Each time a dicing blade wears out, the operator takes off one nut with a spanner and puts it back; design that nut, for 1,500 spindles a year. It clamps a blade hub, 19.05 mm in the bore and over 4 mm thick, against a 28 mm flange, on an M18 × 1 thread that starts 5.5 mm and ends 10.5 mm ahead of the flange's face. It passes 0.29 N·m to the blade by friction, turns at up to 60,000 rpm in deionised water and silicon slurry, and must not shake a shaft that floats on air.

Balance comes first: at 60,000 rpm an error of only 1 g·mm pulls with 10⁻⁶ × 6,283² = 39 N. The nut is therefore small and light, turned from 7075-T6 aluminium, anodised against the water, and balanced on its thread. Thread and clamping face are cut in one chucking, so the face meets the hub squarely and doesn't tilt the blade.

It is 26 mm across, so its face reaches past the 19.05 mm bore onto the hub. With friction of 0.1 at about 11 mm radius, 290 / (0.1 × 11) = 264 N of clamping carries the torque on one face, which a hand-tightened M18 thread gives easily. The nut is 5.5 mm thick, so with a hub just over 4 mm thick it still engages 4 mm of thread.

Two flats, 22 mm apart, take the spanner. They lie opposite each other, so they don't upset the balance, and still leave a rim of metal outside the hub's bore.

The model, in FreeCAD:

```python
"""Blade nut. Its clamping face lies on z = 0, against the hub; z points away from the flange."""

import FreeCAD as App
import Part
from FreeCAD import Vector

EDGE = 0.3  # broken edges
NUT_THREAD = 18
NUT_D, NUT_T, NUT_FLATS = 26, 5.5, 22

nut = Part.makeCylinder(NUT_D / 2, NUT_T)
rims = [e for e in nut.Edges if isinstance(e.Curve, Part.Circle)]
nut = nut.makeChamfer(EDGE, rims)
nut = nut.cut(Part.makeCylinder(NUT_THREAD / 2, NUT_T + 2, Vector(0, 0, -1)))

# spanner flats
flats = [
    Part.makeBox(NUT_D, 4, NUT_T, Vector(-NUT_D / 2, y, NUT_T / 2))
    for y in (-NUT_FLATS / 2 - 4, NUT_FLATS / 2)
]
nut = nut.cut(flats)

result = nut.removeSplitter()
Part.show(result)
```
